This panel closes the rear of a warehouse robot and holds its controls; 500 a year. Positions are (across, height) in mm from the robot's middle and the floor, seen from behind. The body's end is an arc of 725 radius, 565 from the centre, leaning in 3 degrees. The shell leaves a window from 68 to 170 high, about 697 wide below and 657 above. The panel carries two lamps, 109 × 25.5, at (±272.5, 98.5); two 16 mm stop buttons at (±287, 148); a 12 mm power button at (104, 143.5); and a touch screen, 108 × 63, at (−128.5, 126), with screws on 70 × 75. The charging socket, 43 × 18, faces out at (0, 128), 544 from the centre, and the dock's plug must be guided in. Optional ports at (±240, 148), (134 and 163, 143.5) and (104, 111) stay closed until needed. Screws hold the panel at (±333, 114), against posts 465 from the centre, and on spacers with tops at (±200, 75), 522 from the centre. Below the panel a rubber safety edge stands 10 out from the body, to 575; whatever guides the plug must stay behind it, however far it is pressed in.

So many seats on one curved wall call for injection moulding: forming a sheet gives no bosses. ABS with a 3 mm wall takes knocks and needs no paint. The mould opens along the robot's length, so the openings in the face are straight in that direction. The lamps sit at a slant of 22°, and their windows are a little wider than the lamps look from behind.

The stop buttons sit in pockets turned 17° outward, with 12° of draft. A funnel guides the dock's plug: it narrows from 82 × 54 mm to 50 × 24 mm, so it forgives about 15 mm each way. Its mouth lies at 565 mm.

Optional ports are outlined by slits 1.5 mm wide, and 3 mm bridges hold the blanks until someone cuts them out. One moulding thus serves every version.

Bosses behind the wall carry lamps and screen, and two lugs rest on the spacers. The pilots for the lamp and screen screws are slanted to the pull, and the 6 mm holes in the lugs run square to it, so all of them are drilled afterwards in a jig.

CAD program (CadQuery, mm):

```python
"""Rear fascia, drawn as if at the robot's front: it faces -y, x runs to the right as seen from behind, and z = 0 is the floor."""

import math
import cadquery as cq

HALF_WIDTH, SIDE_Y, CORNER_X = 410, 368, 354
NOSE_Y, NOSE_R, NOSE_ANGLE = 565, 725, 27.7
NOSE_CORNER_R = 40
APEX_Y = NOSE_Y - NOSE_R + NOSE_R / math.cos(math.radians(NOSE_ANGLE))
CORNER_Y = APEX_Y - CORNER_X * math.tan(math.radians(NOSE_ANGLE))
SHELL_Z = 68
WALL = 3
LEAN = 3
FASCIA_TOP = 170
REAR_FASCIA = [(348, SHELL_Z), (328, FASCIA_TOP)], 10
FRONT_POCKET, REAR_POCKET = (263, 164, 98, 54, 10), (262, 147, 98, 37, 2)
POCKET_Y, POCKET_ANGLE, POCKET_DRAFT = -500, 17, 12
REAR_STOP_Z, STOP_X = 148, 287
SLIT, SLIT_BRIDGE = 1.5, 3
JOYSTICK_AT, JOYSTICK_SEAT_DEPTH = (104, 111), 0.8
REAR_KNOCKOUTS = [(-240, 148, 46, 26, 13), (240, 148, 46, 26, 13), (134, 143.5, 17, 17, 8.5), (163, 143.5, 17, 17, 8.5), (*JOYSTICK_AT, 20, 20, 10)]
SCREEN_X, SCREEN_Z, SCREEN = -128.5, 126, (108, 63)
SCREEN_SEAT = 8
SCREEN_HOLES = (70, 75)
SCREEN_PAD, SCREEN_WELL, SERVICE_PANEL = (-130.5, 124.5, 146, 86, 3), (SCREEN_X, SCREEN_Z, 116, 71, 2), (135.5, 125.5, 111, 67, 2)
SCREEN_SLIT, JOYSTICK_SEAT = (SCREEN_X, SCREEN_Z, 112, 67, 3), (*JOYSTICK_AT, 28, 28, 14)
PATCH_STEP, POWER_BUTTON = 2.2, (104, 143.5)
SOCKET_Z, FUNNEL_Y, THROAT_Y = 128, -NOSE_Y, -544  # the funnel stays behind the safety edge's whole travel
FUNNEL_FACE, FUNNEL_MOUTH, FUNNEL_THROAT, FUNNEL_R = (100, 72), (82, 54), (50, 24), 4
LIGHT_X, LIGHT_Z, LIGHT = 272.5, 98.5, (109, 25.5)
LIGHT_ANGLE = math.degrees(math.asin(LIGHT_X / NOSE_R))
LIGHT_SCREWS = [(-30, 21.5), (30, -21.5)]
LIGHT_DEPTH = 14
LENS_WALL = 2
REAR_BOSS = (333, -465, 114)  # where the fascia is screwed to the frame
LUG_AT, LUG, LUG_SPACER = (200, -522), (16, 3), 40
BASE_Z = 31
BASE_T = 4
FLOOR_Z = BASE_Z + BASE_T


def tan(degrees):
    return math.tan(math.radians(degrees))


def corners(wide, long, centre=(0, 0)):
    return [(centre[0] + sx * wide / 2, centre[1] + sy * long / 2) for sx in (1, -1) for sy in (1, -1)]


def both_sides(x, *rest):
    return [(x, *rest), (-x, *rest)]


def rounds(d, z0, z1, at, on):
    """Round bosses from z0 to z1 above a plane."""
    return cq.Workplane(on).workplane(offset=z0).pushPoints(at).circle(d / 2).extrude(z1 - z0)


def oblong(wide, long, r=0):
    if wide == long == 2 * r:
        return cq.Sketch().circle(r)
    if long == 2 * r:
        return cq.Sketch().slot(wide - long, long)
    if r > 0:
        return cq.Sketch().rect(wide, long).vertices().fillet(r)
    return cq.Sketch().rect(wide, long)


def blocks(wide, high, y0, y1, at, r=0):
    """A block or window with corners of radius r, from y0 to y1 out toward -y."""
    x, z = at
    return cq.Workplane("XZ", origin=(x, -y0, z)).placeSketch(oblong(wide, high, r)).extrude(y1 - y0)


def lean(z):
    """How far the shell's wall has leaned in at that height."""
    return (z - SHELL_Z) * tan(LEAN)


def nose(x, z, inset=0):
    """The y of the front face at x and z."""
    return NOSE_R - NOSE_Y - math.sqrt((NOSE_R - lean(z) - inset) ** 2 - x * x)


def plan(z, inset):
    """The nose end of the body's outline seen from above."""
    a = math.radians(NOSE_ANGLE)
    flank = cq.Vector(math.sin(a), -math.cos(a), 0)
    side = cq.Vector(CORNER_Y - SIDE_Y, CORNER_X - HALF_WIDTH, 0).normalized()
    centre = cq.Vector(CORNER_X, -CORNER_Y, 0) - (flank + side) * (NOSE_CORNER_R / (1 + flank.dot(side)))
    r = NOSE_CORNER_R - inset
    points = [
        cq.Vector(0, NOSE_R - NOSE_Y, 0) + flank * (NOSE_R - inset),
        centre + flank * r,
        centre + (flank + side).normalized() * r,
        centre + side * r,
        cq.Vector(HALF_WIDTH, -SIDE_Y, 0) - side * inset,
    ]
    p0, p1, p2, p3, p4 = [(p.x, p.y) for p in points]
    q0, q1, q2, q3, q4 = [(-p.x, p.y) for p in points]
    return (
        cq.Workplane("XY", origin=(0, 0, z))
        .moveTo(*q0)
        .threePointArc((0, inset - NOSE_Y), p0)
        .lineTo(*p1)
        .threePointArc(p2, p3)
        .lineTo(*p4)
        .lineTo(*q4)
        .lineTo(*q3)
        .threePointArc(q2, q1)
        .close()
        .val()
    )


def facing(x, y, z, angle=0):
    """A plane on the front that looks outward, turned toward the nearer side; its y is up."""
    a = math.radians(math.copysign(angle, x))
    return cq.Plane((x, y, z), (math.cos(a), math.sin(a), 0), (math.sin(a), -math.cos(a), 0))


def shifted(plane, x, y, z):
    """The same plane with its origin moved along its own axes."""
    return cq.Plane(plane.toWorldCoords((x, y, z)), plane.xDir, plane.zDir)


def pocket_floor(x, z, inset=0):
    y = POCKET_Y + (abs(x) - FRONT_POCKET[0]) * tan(POCKET_ANGLE)
    return facing(x, y + inset / math.cos(math.radians(POCKET_ANGLE)), z, POCKET_ANGLE)


def light_plane(side):
    return facing(side * LIGHT_X, nose(LIGHT_X, LIGHT_Z), LIGHT_Z, LIGHT_ANGLE)


def panel_plane(x, z):
    """A plane that touches the rear fascia's sunk panels there."""
    upright = facing(x, nose(x, z, PATCH_STEP), z, math.degrees(math.asin(x / (NOSE_R - lean(z) - PATCH_STEP))))
    return cq.Plane(cq.Location(upright) * cq.Location((0, 0, 0), (1, 0, 0), -LEAN))


def boss_seats():
    """The planes on which the lenses and the screen bear, each with its screws."""
    lights = [(shifted(light_plane(side), 0, 0, LENS_WALL - LIGHT_DEPTH), LIGHT_SCREWS) for side in (1, -1)]
    return [*lights, (shifted(panel_plane(SCREEN_X, SCREEN_Z), 0, 0, -SCREEN_SEAT), corners(*SCREEN_HOLES))]


def flare(plane, size, r, spread, out):
    """A rounded block that grows by spread a side while it runs out toward -y."""
    (wide, high), r_end = size, max(r + spread, 1)
    start = cq.Location(plane)
    end = cq.Location((0, -out, 0)) * start
    return (
        cq.Workplane()
        .placeSketch(oblong(wide, high, r).moved(start), oblong(wide + 2 * spread, high + 2 * spread, r_end).moved(end))
        .loft(ruled=True)
    )


def fascia_face(inset):
    """All that lies behind the fascia's plain face."""
    foot, top = SHELL_Z - 25, FASCIA_TOP + 25
    slope = tan(LEAN)
    start = inset - 25 * slope
    end = start + (top - foot) * math.tan(slope)
    return cq.Workplane(obj=cq.Solid.makeLoft([plan(foot, start), plan(top, end)], True))


def face_patch(patch, grow, inset, recess):
    """A patch of the rear fascia, ended by the face at that inset: a pad behind it, or a recess before it."""
    x, z, wide, high, r = patch
    body = blocks(wide + 2 * grow, high + 2 * grow, 500, 590, (x, z), r + grow)
    return body.cut(fascia_face(inset)) if recess else body.intersect(fascia_face(inset))


def fascia_form(inset):
    """All that lies behind the fascia's show side, or with the wall as inset behind its back."""
    x, z, wide, high, r = REAR_POCKET
    grow = inset * tan(45 - POCKET_DRAFT / 2)
    form = fascia_face(inset)
    for side in (1, -1):
        floor = pocket_floor(side * x, z, inset)
        form = form.cut(flare(floor, (wide + 2 * grow, high + 2 * grow), r + grow, 25 * tan(POCKET_DRAFT), 25))
    form = form.cut(face_patch(SERVICE_PANEL, inset, inset + PATCH_STEP, True))
    if not inset:
        form = form.cut(face_patch(JOYSTICK_SEAT, 0, PATCH_STEP + JOYSTICK_SEAT_DEPTH, True))
    form = form.union(face_patch(SCREEN_PAD, -inset, inset - PATCH_STEP, False))
    form = form.cut(face_patch(SCREEN_WELL, inset, inset + 0.3, True))

    face = [v - 2 * grow for v in FUNNEL_FACE]
    boss = flare(facing(0, FUNNEL_Y + inset, SOCKET_Z), face, 8 - grow, 6, -10)
    form = form.union(boss.faces("<Y").edges().fillet(FUNNEL_R - inset))
    throat = [v + 2 * inset for v in FUNNEL_THROAT]
    mouth = [v + 2 * inset for v in FUNNEL_MOUTH]
    funnel = (
        cq.Workplane()
        .placeSketch(
            oblong(*throat, 1 + inset).moved(cq.Location(facing(0, THROAT_Y + inset / 2, SOCKET_Z))),
            oblong(*mouth, 1 + inset).moved(cq.Location(facing(0, FUNNEL_Y, SOCKET_Z))),
        )
        .loft(ruled=True)
    )
    return form.cut(funnel)


def knockout_slit(x, z, wide, high, r):
    """A slit round the blank that closes an option which this robot lacks; small bridges hold the blank."""
    plane = cq.Workplane("XZ", origin=(x, -480, z))
    slit = blocks(wide, high, 480, 580, (x, z), r)
    slit = slit.cut(blocks(wide - 2 * SLIT, high - 2 * SLIT, 480, 580, (x, z), r - SLIT))
    count = 1 + (wide > 40) + (wide > 80)
    slit = slit.cut(plane.rarray(wide * 0.36, 1, count, 1).rect(SLIT_BRIDGE, high + 2).extrude(100))
    if wide < 80:
        slit = slit.cut(cq.Workplane("XZ", origin=(x, -480, z)).rect(wide + 2, SLIT_BRIDGE).extrude(100))
    return slit


def fascia_bosses():
    """Bosses and lugs on the back, for the frame, the lights and the screen"""
    d, (x, y, z) = 9, REAR_BOSS
    bosses = cq.Workplane()
    for side in (1, -1):
        bosses = bosses.union(
            cq.Workplane(facing(side * x, y, z))
            .circle(d / 2)
            .workplane(offset=30)
            .circle(d / 2 + 30 * tan(1))
            .loft()
        )
        wide, high = LUG[0], LUG[1] - 18 * tan(0.5)
        bosses = bosses.union(
            cq.Workplane(facing(side * LUG_AT[0], LUG_AT[1] + 9, FLOOR_Z + LUG_SPACER + LUG[1] / 2))
            .rect(wide, high)
            .workplane(offset=30)
            .rect(wide + 60 * tan(0.5), high + 60 * tan(0.5))
            .loft(ruled=True)
        )
    for seat, spots in boss_seats():
        for spot in spots:
            bosses = bosses.union(flare(shifted(seat, *spot, 0), (9 if spots is LIGHT_SCREWS else 6.5, 6), 3, 0.25, 14))
    return bosses.intersect(fascia_face(0.5))


def light_window(side):
    """The window for a lens, wide enough along the pull for the lens to pass at its slant."""
    shift = WALL / 2 * math.sin(math.radians(LIGHT_ANGLE))
    wide = LIGHT[0] * math.cos(math.radians(LIGHT_ANGLE)) + 2 * shift + 1.4
    return blocks(wide, LIGHT[1] + 0.4, 470, 570, (side * (LIGHT_X - 2 * shift), LIGHT_Z), 2.5)


def fascia_moulding():
    half, r = REAR_FASCIA
    panel = (
        cq.Workplane("XZ", origin=(0, -450, 0))
        .polyline([*half, *[(-x, z) for x, z in half[::-1]]])
        .close()
        .extrude(150)
        .edges("|Y and >Z")
        .fillet(r)
    )
    panel = panel.intersect(fascia_form(0)).cut(fascia_form(WALL)).union(fascia_bosses())
    for knockout in [*REAR_KNOCKOUTS, SCREEN_SLIT]:
        panel = panel.cut(knockout_slit(*knockout))
    panel = panel.cut(rounds(16.6, 450, 590, both_sides(STOP_X - 0.45, REAR_STOP_Z), "XZ"))  # 16 mm panel holes, IEC 60947-5-1
    for side, boss in zip((1, -1), both_sides(*REAR_BOSS)):
        panel = panel.cut(light_window(side))
        pilot = cq.Workplane(facing(*boss)).circle(1.7).workplane(offset=12).circle(1.7 - 12 * tan(0.6)).loft()
        panel = panel.cut(pilot)
    panel = panel.cut(blocks(SCREEN[0] + 1.4, SCREEN[1] + 1.4, 500, 590, (SCREEN_X, SCREEN_Z), 2))
    panel = panel.cut(rounds(12.6, 450, 590, [(POWER_BUTTON[0] - 0.2, POWER_BUTTON[1])], "XZ"))
    return panel.cut(blocks(FUNNEL_THROAT[0] - 1, FUNNEL_THROAT[1] - 1, 540, 560, (0, SOCKET_Z), 1))


panel = fascia_moulding()
for seat, spots in boss_seats():  # pilots drilled square to their seats
    panel = panel.cut(rounds(2.3, -1, 6.5, spots, seat))
lug_z = FLOOR_Z + LUG_SPACER
panel = panel.cut(rounds(6, lug_z - 1, lug_z + LUG[1] + 1, both_sides(*LUG_AT), "XY"))

result = panel
```
